Our sprayer's tank is a polyethylene hollow moulding with a 3 mm wall. It needs a threaded neck for its screw cap, with a clear opening of at least 70 mm for filling from a canister.

Take the flat top of the tank's stub as z = 0, with z along the neck. The stub is 110 mm across with rounded edges, so only a ring from 88 to 98 mm in diameter is flat. Inside it is an 88 mm hole.

The cap has an M110 x 3 thread. Screwed home, its skirt ends at z = 0.5 and its ceiling lies at z = 18. A soft foam gasket under the ceiling, 3 mm thick, covers diameters from 88 to 111 mm and should be squeezed to 2 mm.

The cap is tightened by hand to about 2 N m. The joint to the tank must hold pesticide mix for years without leaking. 200 a year.

The joint to the tank decides the material: only polyethylene welds to polyethylene. So the neck is HDPE, spin-welded onto the flat ring, with no screws or sealant. A spigot 87.9 mm across and 4 mm long enters the hole and centres it for the weld.

For 200 a year a threaded mould is not worth its price, so I turn the neck from thick tube, thread included.

The bore is 82 mm, well over the 70 mm asked. The thread is cut on the 110 mm outside, from the seat up to z = 14.5, with a chamfer at the top to start the cap.

A flat rim would need much force to seal against foam. Instead a bead stands 1.5 mm above the rim on a 97 mm circle, with a crest only 1.5 mm wide. Its top is at z = 16, which leaves the gasket exactly 2 mm, and light hand force is enough.

Spin-welding takes some 0.5 mm. A neck turned to its final height would end with the bead at z = 15.5 and the gasket squeezed only to 2.5 mm, so this one has 0.5 mm more material under its seat, down to z = -0.5, which is z = -23 in the model; a trial weld sets the exact amount.

The model, in OpenSCAD:

```openscad
// Filler neck. Threaded M110 x 3, and spin-welded onto the tank.
//
// Here z = 0 is the top of the closed cap; the stub's flat top, the brief's z = 0, lies at z = -22.5.

$fn = 192;

neck_d = 110;
cap_h = 22;
cap_t = 4.5;
gasket_fitted = 2;
neck_bead_d = 97;
neck_bead_w = 1.5;
neck_bead_h = 1.5;
neck_top = -cap_t - gasket_fitted;
neck_seat = -cap_h - 0.5;
neck_bore = 82;
neck_spigot_d = 87.9;
neck_spigot_l = 4;
neck_melt = 0.5;  // more material under the seat, which the spin weld takes

seat = neck_seat - neck_melt;
rim = neck_top - neck_bead_h;
foot = seat - neck_spigot_l;

// A body of revolution about z from [diameter, z] corners.
module spun(profile) {
    rotate_extrude()
        polygon([for (p = profile) [p[0] / 2, p[1]]]);
}

module neck() {
    spun([
        [neck_bore, rim],
        // the sealing bead
        [neck_bead_d - neck_bead_w - neck_bead_h, rim],
        [neck_bead_d - neck_bead_w, neck_top],
        [neck_bead_d + neck_bead_w, neck_top],
        [neck_bead_d + neck_bead_w + neck_bead_h, rim],
        [neck_d - 3, rim],
        [neck_d, rim - 1.5],
        [neck_d, seat],
        [neck_spigot_d, seat],
        [neck_spigot_d, foot],
        [neck_bore, foot]
    ]);
}

neck();
```
